Central gas block of a pressure regulator; 1,500 a year. Gas enters one end, rises through a seat under a sprung disc, returns past a sensor and leaves. Datum: block centre on the panel plane; y with flow, z up.

- End blocks at y ±23.5: gas at z 13, seal recess 8 × 1; M4 bolts reach 5 mm at x ±9.2, z 4.5 and 21.5; 3 mm dowels at x ±9.2, z 13.
- Valve, y −6.5: M22 × 1 from z 30; disc ledge 18.8 to 21 across at z 19; seat 4 inside, 5 outside, 0.12 lower.
- Sensor, y 13.5: M14 × 1; floor z 20, seal recess 8 × 1.
- Lugs under both threads stop rotation: 24.4 × 2.9 from z 21.25, 16.4 × 2.75 from z 23.5. Valve torque 35 N·m.
- Cover skirts 26.9 apart, M2.5 at y ±14, z 13; bracket M2.5 at x ±10.2, y 13.5.
- Corrosive gas, 1 MPa; no plugs or welds; clear of panel.

Corrosive gas and a metal seat cut in the block itself call for 316L, milled from bar and electropolished; seat and ledge are lapped.

Without plugs, every passage must start at an opening that is sealed anyway. Two 4.6 mm holes run in from the ends at z 13. Three 4 mm holes drop to meet them: through the seat, from the trough round it, and from the sensor pocket. Inlet and outlet drill points stay 1.7 mm apart.

The lugs need keyways through both threads. Straight across, the larger one would leave a 0.95 mm side wall; along the flow, the two would run into each other. Turned 30 degrees, they leave 2.4 mm at the side.

A groove 1.5 × 0.3 mm leads from each end seal down to the underside for leak testing. The underside stops at z 0.5, so the block never touches the panel.

The part in CadQuery (millimetres):

```python
"""Body."""

import cadquery as cq

LENGTH = 105
WIDTH = 28.5
PORT_D = 4.6
BLOCK_L = 29
DECK = 30
EDGE = 0.2
BODY_L = LENGTH - 2 * BLOCK_L
GAS_Z, GAS_D = 13, 4
BOLT_PITCH = 18.4
LOW_BOLT_Z = 4.5
HIGH_BOLT_Z = 2 * GAS_Z - LOW_BOLT_Z
LOW_BOLTS, HIGH_BOLTS = ([(s * BOLT_PITCH / 2, z) for s in (-1, 1)] for z in (LOW_BOLT_Z, HIGH_BOLT_Z))
LEAK_W, LEAK_DEEP = 1.5, 0.3  # helium grooves
DOWELS = [(s * BOLT_PITCH / 2, GAS_Z) for s in (-1, 1)]  # they hold both undersides in one plane
DOWEL_TIGHT = 2.97
DOWEL_DRILL, DOWEL_REAMED = (2.8, 5.6), 5
BOLT_TAP = (4, 0.7, 6.2, 7.5)
SMALL_TAP = (2.5, 0.45, 4.8, 6)
SHEET = 0.8
BODY_W, BODY_Z = WIDTH - 2 * SHEET, 0.5
SEAL_D, SEAL_DEEP = 8, 1
VALVE_Y, DRAIN_Y, SENSOR_Y = -6.5, 0, 13.5
RIM_Z, TROUGH_Z, TROUGH_D, SEAT_D, SEAT_CHAMFER = 19, 17, 18.8, 6, 0.5
SEAT_DROP = 0.12  # under the ledge, within 0.01: the lift, the diaphragm's sag of 0.04 over a vacuum, and 0.04 to spare
SEAT_Z, SENSOR_Z = RIM_Z - SEAT_DROP, 20
KEY_W, KEY_ANGLE, KEY_ROOM = 3, 30, 0.3  # keyways through both threads keep the tightening torque off the seals
VALVE_TAP, SENSOR_TAP = (22, 1, 7.5, DECK - RIM_Z), (14, 1, 6.8, DECK - SENSOR_Z)
FOIL = 0.25
RING_T = 2
RING_Z = RIM_Z + FOIL
BASE_Z = RING_Z + RING_T
CELL_FLANGE = 3.5
WASHER_Z = SENSOR_Z + CELL_FLANGE
SKIRT_SCREWS = [(y, GAS_Z) for y in (-14, 14)]
FOOT_SCREWS = [(x, SENSOR_Y) for x in (-10.2, 10.2)]


def rod(d, z0, z1):
    return cq.Workplane("XY", origin=(0, 0, z0)).circle(d / 2).extrude(z1 - z0)


def drilled(d, depth):
    """A blind hole down from z = 0, with its 118 degree point."""
    profile = [(0, 0), (d / 2, 0), (d / 2, -depth), (0, -depth - 0.3 * d)]
    return cq.Workplane("XZ").polyline(profile).close().revolve(360, (0, 0, 0), (0, 1, 0))


def tapped(d, pitch, thread, depth):
    return drilled(d - pitch, depth).union(rod(d, -thread, 0))


def dowel_hole(d):
    return drilled(*DOWEL_DRILL).union(rod(d, -DOWEL_REAMED, 0))


def placed(tool, plane, points):
    """The tool at each of the points of a plane."""
    return cq.Workplane(plane).pushPoints(points).eachpoint(lambda loc: tool.val().moved(loc), True)


body = cq.Workplane("XY", origin=(0, 0, BODY_Z)).box(BODY_W, BODY_L, DECK - BODY_Z, centered=(True, True, False))

for y, (d, pitch, thread, depth), lugs in ((VALVE_Y, VALVE_TAP, BASE_Z), (SENSOR_Y, SENSOR_TAP, WASHER_Z)):
    keyway = cq.Workplane("XY", origin=(0, y, lugs - KEY_ROOM)).slot2D(d + KEY_W, KEY_W, KEY_ANGLE).extrude(DECK)
    body = (
        body.cut(rod(d - pitch, DECK - depth, DECK).translate((0, y, 0)))
        .copyWorkplane(cq.Workplane("XY", origin=(0, y, DECK)))
        .cskHole(d, d + 2 * EDGE, 90, thread)
        .cut(keyway)
    )

seat = rod(SEAT_D, TROUGH_Z, SEAT_Z).faces(">Z").chamfer(SEAT_CHAMFER)
trough = rod(TROUGH_D, TROUGH_Z, RIM_Z).cut(seat)
body = body.cut(trough.translate((0, VALVE_Y, 0)))
body = body.cut(rod(SEAL_D, SENSOR_Z - SEAL_DEEP, SENSOR_Z).translate((0, SENSOR_Y, 0)))

deck = cq.Plane.XY((0, 0, DECK))
body = body.cut(placed(drilled(GAS_D, DECK - GAS_Z), deck, [(0, y) for y in (VALVE_Y, DRAIN_Y, SENSOR_Y)]))

for s, reach in ((-1, VALVE_Y), (1, DRAIN_Y)):
    end = s * BODY_L / 2
    end_face = cq.Plane((0, end, 0), (-s, 0, 0), (0, s, 0))
    side_face = cq.Plane((s * BODY_W / 2, 0, 0), (0, s, 0), (s, 0, 0))
    groove = cq.Workplane("XY", origin=(0, end, 0)).rect(LEAK_W, 2 * LEAK_DEEP).extrude(GAS_Z)
    body = (
        body.cut(placed(drilled(PORT_D, abs(end - reach) + 1), end_face, [(0, GAS_Z)]))
        .cut(placed(rod(SEAL_D, -SEAL_DEEP, 0), end_face, [(0, GAS_Z)]))
        .cut(groove)
        .cut(placed(tapped(*BOLT_TAP), end_face, LOW_BOLTS + HIGH_BOLTS))
        .cut(placed(dowel_hole(DOWEL_TIGHT), end_face, DOWELS))
        .cut(placed(tapped(*SMALL_TAP), side_face, SKIRT_SCREWS))
    )

body = body.cut(placed(tapped(*SMALL_TAP), deck, FOOT_SCREWS))

result = body
```
